- Clamps the outer ring of a servomotor's front bearing against its shoulder, so that the shaft has no end play there.
- Datum: the bearing's rear face, z towards the winding.
- Bearing: 40 mm outside; its outer ring is solid from 32.6 mm outward. The ring stands 3 mm out of its aluminium seat, whose face is at z -3.
- Room round the retainer: 63 mm bore. The shaft's collar, 23 mm across, turns inside.
- Three M3 screws come from the front on a 53 mm circle; their tips end at z 1.4.
- Live end turns begin at z 2.7, and an insulating film must fit before them.
- Axial load 70 N rearward, plus the screws' own pull. Up to 100 °C.
- 1,500 a year.

Room is the difficulty: the winding starts 2.7 mm behind the bearing. A flat ring thin enough for that, 1.8 mm, would give the M3 screws hardly any thread. So I make the ring 4.5 mm thick and let the bearing into it. A recess of 40.2 mm, 2.7 deep, leaves 1.8 mm behind the bearing and 4.1 mm of engaged thread at the screws.

The ring stands 3 mm out of its seat and the recess is 2.7 deep, so 0.3 mm stays open to the aluminium. The pull therefore always lands on the bearing. The bore of 35 mm overlaps the outer ring and clears everything that turns; the outside is 62 mm.

Tight screws bend the ring; I estimate about 200 MPa, to be tested, which calls for S355 rather than aluminium. The blank is laser-cut, faced and recessed on a lathe, tapped and zinc plated.

The part in build123d (millimetres):

```python
"""Bearing retainer. Here z = 0 is its front face, where the recess opens; the brief's datum, the bearing's rear face, is the recess's floor at z = 2.7."""

import math
from build123d import *

EDGE = 0.3  # broken edge at the recess's mouth
FACE_PCD = 53
FACE_ANGLE = -90
RETAINER_OD, RETAINER_ID, RETAINER_T, RETAINER_RECESS_D, RETAINER_RECESS = 62, 35, 4.5, 40.2, 2.7


def polar(r, degrees):
    return r * math.cos(math.radians(degrees)), r * math.sin(math.radians(degrees))


def ring_of(pcd, count, first):
    return [polar(pcd / 2, first + 360 * k / count) for k in range(count)]


FACE_SCREWS = ring_of(FACE_PCD, 3, FACE_ANGLE)


def half_section(points):
    """A half section from its (radius, z) corners, to be revolved about z."""
    with BuildSketch(Plane.XZ) as section:
        Polygon(*points, align=None)
    return section.sketch


def retainer_recess_profile():
    r = RETAINER_RECESS_D / 2
    return [(r + EDGE, 0), (r, EDGE), (r, RETAINER_RECESS)]


with BuildPart() as retainer:
    with BuildSketch():
        Circle(RETAINER_OD / 2)
        Circle(RETAINER_ID / 2, mode=Mode.SUBTRACT)
        with Locations(*FACE_SCREWS):
            Circle(3 / 2, mode=Mode.SUBTRACT)
    extrude(amount=RETAINER_T)
    revolve(half_section([(0, 0), *retainer_recess_profile(), (0, RETAINER_RECESS)]), axis=Axis.Z, mode=Mode.SUBTRACT)

result = retainer.part
```
